This lower shell carries all other units of a pool robot. Datum: midway between the roller axes; x across, z up, mm.

- Motor unit: ears at (±140, ±68), underside z 56, each with a blind slot 7.8 × 6.9, 2 deep, and a through slot 5.6 × 4.7, long in x.
- Each side: pulley journal Ø16 at y 0, z 90; guide wheels, bore Ø14, at y ±58, z 60, x 164 to 188.
- Side plates: sockets 8.8 wide at x 159.5, y ±115, floor z 69; holes Ø13.6, ending at x 192.8, hold the outer ends of the guide wheels' posts.
- Upper shell: seam at z 133, rising to 151 within x ±82, with a 2 mm band centred in it; bosses end at (±63, ±154, 146).
- Lid: top at z −22, with a collar 260 × 186 that rises through the shell's open bottom and wears a filter bag of 1 mm cloth; the bag's hem holds a 6 mm sponge cord to squeeze by 25%; two catches, 22 wide, hook at z −12 with 90 N each.
- Brushes: R47 about y ±162, z 0; their 8 mm supports straddle the end walls at x 0.
- Cable: 29 mm plug enters at y −54, z 104, right; a clamp inside the wall is held by two 3.5 mm screws at (y −33, z 108.2) and (y −75, z 99.8).
- 18 l must drain within 10 s from 0.24 m head.
- Drain flaps: a rubber flap outside each side wall, on four Ø4 pegs at y ±27 and ±78, z 23; the pump's suction holds it shut over the drains, so that no water passes the filter by.
- Chlorinated water, sun; 5,000 a year.

So many interfaces on one datum call for a single moulding. ASA stands up to sun, and 5,000 a year pays for a mould with a slide at each side. The walls are 3 mm.

Four hollow pillars rise to z 56. Their 6.4 mm spigots leave 1.4 mm of room along x and 0.5 mm across in the ears' slots, so the two mouldings may shrink differently.

The slides form the hollow guide-wheel posts, tapering from 14 mm, and a bearing for each pulley, widening outward from 16.4 to 16.6 mm. They also core the catch windows, the cable's 30 mm hole and twelve drain windows. These total 6,000 mm²; at a flow factor of 0.6 they pass 18 l in 4.6 s when open. The flaps hang in the outflow; even if they halve it, 9.2 s keeps within the 10 s.

A ledge inside lies 4.5 mm above the lid. It squeezes the 6 mm cord by the 25% asked. Walls round the catches and brush supports close those openings off from the space above the ledge.

The end walls stay about 108 mm from the middle low down, clear of the brushes at 115 mm.

CAD program (CadQuery, mm):

```python
"""Body."""

import math
import cadquery as cq

WALL = 3
BODY_ROWS = [(-22, 156, 106, 12, 82, 0.8), (10, 156.7, 107.5, 14, 82, 0.8), (35, 157.3, 112, 20, 82, 1), (60, 157.8, 124, 28, 82, 2.5),
             (90, 158.5, 141, 35, 82, 5), (115, 159.1, 152, 38, 82, 8), (133, 159.5, 157, 38, 82, 10), (156, 160, 158.2, 38, 82, 11.5)]
BODY_BOTTOM = BODY_ROWS[0][0]
PANEL_X, PANEL_STEP = 82, 15  # the seam steps up where the middle panel begins
SEAM_LOW = 133
SEAM_HIGH = 151
BAND_WEB = 2
END_RIB_X = (16, 46, 80, 110)
HOOD_SCREW = (63, 154, 143)  # x, y and the head's seat
LEDGE_Z, LEDGE_T, LEDGE_GAP = -17.5, 2.5, 0.5  # the ledge that clamps the bag's hem to the lid, and its gap to the cloth
DRAIN_Y, DRAIN_Z = ((19, 39), (43, 63), (73, 87)), (-13, 15)  # twelve windows behind the tracks let 18 l out in 5 s as the robot is lifted
DRAIN_PEGS = (27, 78)
DRAIN_PEG_Z = 23
DRAIN_PEG_D = 4
CABLE_ENTRY = (-54, 104)
GROMMET_HOLE = 30
CLIP_EAR = (21, 4.2)
PLATE_SCREW, LUG_Z, LUG_W = (159.5, 115), (69, 85), 8.4  # x, y; a straight driver reaches it from below, between brush and track
TRACK_X = (164, 188)
PULLEY_Z = 90
PULLEY_HUB = 16
GUIDE_Y = 58
GUIDE_Z = 60
POST_D = 14
SUPPORT_T, SUPPORT_NOTCH = 8, 4
BOX_BOTTOM = 56
BOX_MOUNT, BOX_SPIGOT = (140, 68), (6.4, 1.8)  # a spigot on each pillar locates the box
COLLAR_X = 130
COLLAR_Y = 93
CLOTH = 1
CATCH_W = 22
CATCH_Z = -12
UPRIGHT = cq.Plane.XY()
ALONG_X, ALONG_Y = cq.Plane.YZ(), cq.Plane((0, 0, 0), (-1, 0, 0), (0, 1, 0))  # sketch planes: (y, z) and (-x, z)
BOTH = (1, -1)


def tan(degrees):
    return math.tan(math.radians(degrees))


def rect(u0, u1, v0, v1, r=0):
    return [(u0, v0, r), (u1, v0, r), (u1, v1, r), (u0, v1, r)]


def mirrored(half):
    """The whole of an outline from its right half, listed from the bottom up."""
    return half + [(-u, v, r) for u, v, r in reversed(half) if u]


def outline(corners, at=0, inset=0, plane=UPRIGHT):
    """A closed wire through corners (u, v, radius), moved in by inset, at a height above the plane."""
    points = [cq.Vector(c[0], c[1], at) for c in corners]
    way = math.copysign(1, sum(a.cross(b).z for a, b in zip(points, points[1:] + points[:1])))
    ends = []
    for k, p in enumerate(points):
        a, b = (p - points[k - 1]).normalized(), (points[(k + 1) % len(points)] - p).normalized()
        turn = math.atan2(a.cross(b).z, a.dot(b))
        p = p + cq.Vector(0, 0, way).cross(a + b) * (inset / (1 + a.dot(b)))
        r = corners[k][2] if len(corners[k]) > 2 else 0
        if r:
            r = max(r - inset * math.copysign(1, turn * way), 0.3)
            leg = r * math.tan(abs(turn) / 2)
            ends.append((p - a * leg, p + (b - a).normalized() * (r / math.cos(turn / 2) - r), p + b * leg))
        else:
            ends.append((p,))
    edges = []
    for here, there in zip(ends, ends[1:] + ends[:1]):
        edges += [cq.Edge.makeThreePointArc(*here)] if len(here) > 1 else []
        edges.append(cq.Edge.makeLine(here[-1], there[0]))
    return cq.Wire.assembleEdges(edges).moved(cq.Location(plane))


def prism(corners, start, end, draft=0, inset=0, plane=UPRIGHT):
    """An outline drawn from start to end, narrowing by the draft."""
    first = outline(corners, start, inset, plane)
    if not draft:
        return cq.Solid.extrudeLinear(cq.Face.makeFromWires(first), plane.zDir * (end - start))
    return cq.Solid.makeLoft([first, outline(corners, end, inset + abs(end - start) * tan(draft), plane)], True)


def pin(at, d, start, end, draft=0, plane=UPRIGHT):
    """A round pin or hole, d across at its start."""
    base, way, length = plane.toWorldCoords((*at, start)), plane.zDir * math.copysign(1, end - start), abs(end - start)
    if draft:
        return cq.Solid.makeCone(d / 2, d / 2 - length * tan(draft), length, base, way)
    return cq.Solid.makeCylinder(d / 2, length, base, way)


def group(solids):
    """Solids on one stack, to be joined or cut together."""
    return cq.Workplane("XY").newObject(solids)


def around(count, *solids):
    return [s.rotate(cq.Vector(0, 0, 0), cq.Vector(0, 0, 1), 360 * k / count) for k in range(count) for s in solids]


def fourfold(solid):
    """A feature and its mirror images in x and y."""
    return around(2, solid, solid.mirror("YZ"))


def corners_at(x, y):
    return [(i * x, j * y) for i in BOTH for j in BOTH]


def smooth(rows, count):
    """Rows at even steps, on curves through the given ones that never overshoot them."""
    steps = [math.dist(a[:3], b[:3]) for a, b in zip(rows, rows[1:])]
    rates = [[(v - u) / h for u, v in zip(a, b)] for a, b, h in zip(rows, rows[1:], steps)]
    slopes = [rates[0], *([2 * p * q / (p + q) if p * q > 0 else 0 for p, q in zip(a, b)] for a, b in zip(rates, rates[1:])), rates[-1]]
    out = []
    for i in range(count):
        s, k = i * sum(steps) / (count - 1), 0
        while k < len(steps) - 1 and s > steps[k]:
            s, k = s - steps[k], k + 1
        t, h = s / steps[k], steps[k]
        out.append([(1 + 2 * t) * (1 - t) ** 2 * a + t * (1 - t) ** 2 * h * p + t * t * (3 - 2 * t) * b + t * t * (t - 1) * h * q
                    for a, b, p, q in zip(rows[k], rows[k + 1], slopes[k], slopes[k + 1])])
    return out


def between(rows, z):
    """The row at height z."""
    fine = smooth(rows, 200)
    a, b = next((a, b) for a, b in zip(fine, fine[1:]) if b[0] >= z)
    return [u + (v - u) * (z - a[0]) / (b[0] - a[0]) for u, v in zip(a, b)]


def pilot(d):
    """Core hole for a thread-forming screw."""
    return round(0.8 * d, 1)


def shell_section(z, x, y, r, panel, rise):
    quarter = [(x, y, r), (panel + PANEL_STEP, y, 6), (panel, y + rise, 6)]
    return outline(mirrored([(u, -v, c) for u, v, c in reversed(quarter)] + quarter), z)


def shell_loft(rows, wall):
    """The skin through rows, or what lies one wall inside it."""
    rows, inner = smooth(rows, 20), []
    for k, (z, x, y, r, panel, rise) in enumerate(rows):
        a, b = rows[max(k - 1, 0)], rows[min(k + 1, len(rows) - 1)]
        leans = [math.atan2(u - v, b[0] - a[0]) for u, v in ((a[1], b[1]), (a[2], b[2]), (a[2] + a[5], b[2] + b[5]))]
        side, end, middle = [wall / math.cos(t) for t in leans]
        past = 1 if wall and k == 0 else 0
        inner.append((z - past, x - side, y - end, r - min(side, end), panel - wall / 3, max(rise + end - middle, 0.5)))
    return cq.Solid.makeLoft([shell_section(*row) for row in inner])


def below_seam(lift=0):
    step = [(260, -100), (260, SEAM_LOW + lift), (PANEL_X + PANEL_STEP, SEAM_LOW + lift), (PANEL_X, SEAM_HIGH + lift)]
    return prism(mirrored([(*p, 0) for p in step]), -260, 260, plane=ALONG_Y)


def body_skin(wall=0):
    x, y, seat = HOOD_SCREW
    pocket = prism(rect(x - 6, x + 6, y - 6, y + 30, 5), seat + wall, 60, -1, -wall)  # for the hood's screws
    return cq.Workplane(obj=shell_loft(BODY_ROWS, wall)).cut(group(fourfold(pocket)))


def end_rib(x):
    """One of the ribs that run down the bulging ends."""
    sections = []
    for z, proud in ((48, -0.6), (62, 1.8), (80, 2.6), (98, 2.6), (114, 2.2), (129, -0.6)):
        _, _, y, _, panel, rise = between(BODY_ROWS, z)
        y += rise * (x < panel)
        sections.append(outline([(x - 3.6, y - 1.6), (x + 3.6, y - 1.6), (x + 0.9, y + proud), (x - 0.9, y + proud)], z))
    return cq.Solid.makeLoft(sections)


def drain_pegs():
    return [(s * y, DRAIN_PEG_Z) for y in DRAIN_PEGS for s in BOTH]


def clip_screws():
    return [(CABLE_ENTRY[0] + s * CLIP_EAR[0], CABLE_ENTRY[1] + s * CLIP_EAR[1]) for s in BOTH]


def body_side_holes(side):
    """What the side slide cores out: the pulley's bearing, the hollow posts, the drains, the cable's holes and the lid's catch window."""
    holes = [pin((0, PULLEY_Z), PULLEY_HUB + 0.3, 152, 170, -0.7, ALONG_X),
             prism(rect(-CATCH_W / 2 - 1, CATCH_W / 2 + 1, CATCH_Z, CATCH_Z + 8, 1), 151, 170, plane=ALONG_X)]
    holes += [pin((s * GUIDE_Y, GUIDE_Z), POST_D - 5.6, 195, 158.5, 0.5, ALONG_X) for s in BOTH]
    holes += [prism(rect(s * near, s * far, *DRAIN_Z, 2), 152, 160, -1, plane=ALONG_X) for near, far in DRAIN_Y for s in BOTH]
    holes += [pin(at, DRAIN_PEG_D, 152, 170, plane=ALONG_X) for at in drain_pegs()]
    if side > 0:
        holes += [pin(CABLE_ENTRY, GROMMET_HOLE, 152, 170, plane=ALONG_X)]
        holes += [pin(at, 3.9, 152, 170, plane=ALONG_X) for at in clip_screws()]
    return [h.rotate(cq.Vector(0, 0, 0), cq.Vector(0, 0, 1), 90 - 90 * side) for h in holes]


def pillar_cores():
    return [pin(at, 7.6, BOX_BOTTOM - 17, BODY_BOTTOM - 5, -0.6) for at in corners_at(*BOX_MOUNT)]


def support_notches():
    half = [(SUPPORT_T / 2 + 0.7, BODY_BOTTOM - 2, 0), (SUPPORT_T / 2 + 0.2, SUPPORT_NOTCH, 0)]
    return [prism(mirrored(half), s * 102, s * 120, plane=ALONG_Y) for s in BOTH]


def body_pockets():
    """Open below: the bag's way through the ledge, and rooms for the lid's catches and the rollers' supports, which are so walled off from the pump."""
    out = CLOTH + LEDGE_GAP
    way = prism(rect(-COLLAR_X - out, COLLAR_X + out, -COLLAR_Y - out, COLLAR_Y + out, 1), LEDGE_Z + LEDGE_T, LEDGE_Z - 1, -8)
    catch = prism(rect(140, 153.3, -CATCH_W / 2 - 1.8, CATCH_W / 2 + 1.8, 0.6), BODY_BOTTOM - 2, 7, 0.55)
    support = prism(rect(-SUPPORT_T / 2 - 0.9, SUPPORT_T / 2 + 0.9, 100.1, 105), BODY_BOTTOM - 2, 17, 0.55)
    _, x, y, r, panel, rise = BODY_ROWS[0]
    skirt = cq.Solid.makeLoft([shell_section(z, x - wall, y - wall, r - wall, panel - 1, rise)
                               for z, wall in ((BODY_BOTTOM - 1, 2.4), (LEDGE_Z, 2.55))], True)  # the hem's room
    return [way, skirt] + around(2, catch, support)


def ledge():
    """With the walls round the catches and supports."""
    catch = prism(rect(137.5, 165, -CATCH_W / 2 - 4.2, CATCH_W / 2 + 4.2, 2.5), LEDGE_Z + 1, 9.5, 0.7)
    support = prism(rect(-SUPPORT_T / 2 - 3.2, SUPPORT_T / 2 + 3.2, 97.7, 115, 2), LEDGE_Z + 1, 19.5, 0.7)
    return [prism(rect(-170, 170, -120, 120), LEDGE_Z, LEDGE_Z + LEDGE_T)] + around(2, catch, support)


def plate_lug():
    """It stands out of the body's corner into a socket of the side plate."""
    (x, y), (low, high) = PLATE_SCREW, LUG_Z
    return cq.Solid.makeLoft([outline(rect(y - LUG_W / 2 - more, y + LUG_W / 2 + more, low, high + more), at, plane=ALONG_X)
                              for at, more in ((x - 10, 0.25), (x + LUG_W / 2, 0))], True)


def lug_cores():
    low, high = LUG_Z
    return fourfold(pin(PLATE_SCREW, pilot(4.2), low - 1, high - 1.5))


def make_body():
    (x, y, seat), (mx, my), (spigot, high) = HOOD_SCREW, BOX_MOUNT, BOX_SPIGOT
    ribs = [r for at in END_RIB_X for r in fourfold(end_rib(at))]
    body = (
        body_skin()
        .union(group(ribs + fourfold(plate_lug())))
        .cut(body_skin(WALL).cut(group(ledge())))
        .intersect(below_seam(-BAND_WEB / 2))
    )
    # four hollow pillars carry the motor box
    tie = prism(rect(mx, 156, my - 1.5, my + 1.5), LEDGE_Z + 1, BOX_BOTTOM - 4, 0.5)
    pillar = (
        cq.Workplane("XZ")
        .polyline([(0, LEDGE_Z + 1), (6.9, LEDGE_Z + 1), (5.4, BOX_BOTTOM), (spigot / 2, BOX_BOTTOM), (spigot / 2 - 0.05, BOX_BOTTOM + high - 0.5),
                   (spigot / 2 - 0.5, BOX_BOTTOM + high), (0, BOX_BOTTOM + high)])
        .close()
        .revolve(360, (0, 0, 0), (0, 1, 0))
        .translate((mx, my, 0))
        .union(tie)
    )
    # posts for the guide wheels and the pulley's bearing ring
    root = TRACK_X[0] - 0.5
    post = (
        cq.Workplane(obj=pin((GUIDE_Y, GUIDE_Z), POST_D, 157, 192.4, 0.5, ALONG_X))
        .union(pin((GUIDE_Y, GUIDE_Z), POST_D + 2.4, 157, root, 2, ALONG_X))
    )
    ring = pin((0, PULLEY_Z), PULLEY_HUB + 6, 157.5, root, 2, ALONG_X)
    body = body.union(group(fourfold(pillar.val()) + fourfold(post.val()) + around(2, ring)))
    screws = [pin(at, 4.6, seat - 1, seat + 5) for at in corners_at(x, y)]
    screws += [pin(at, pilot(4.2), BOX_BOTTOM - 18, BOX_BOTTOM + high) for at in corners_at(mx, my)]
    return body.cut(group(screws + lug_cores() + pillar_cores() + body_pockets() + body_side_holes(1) + body_side_holes(-1) + support_notches()))


result = make_body()
```
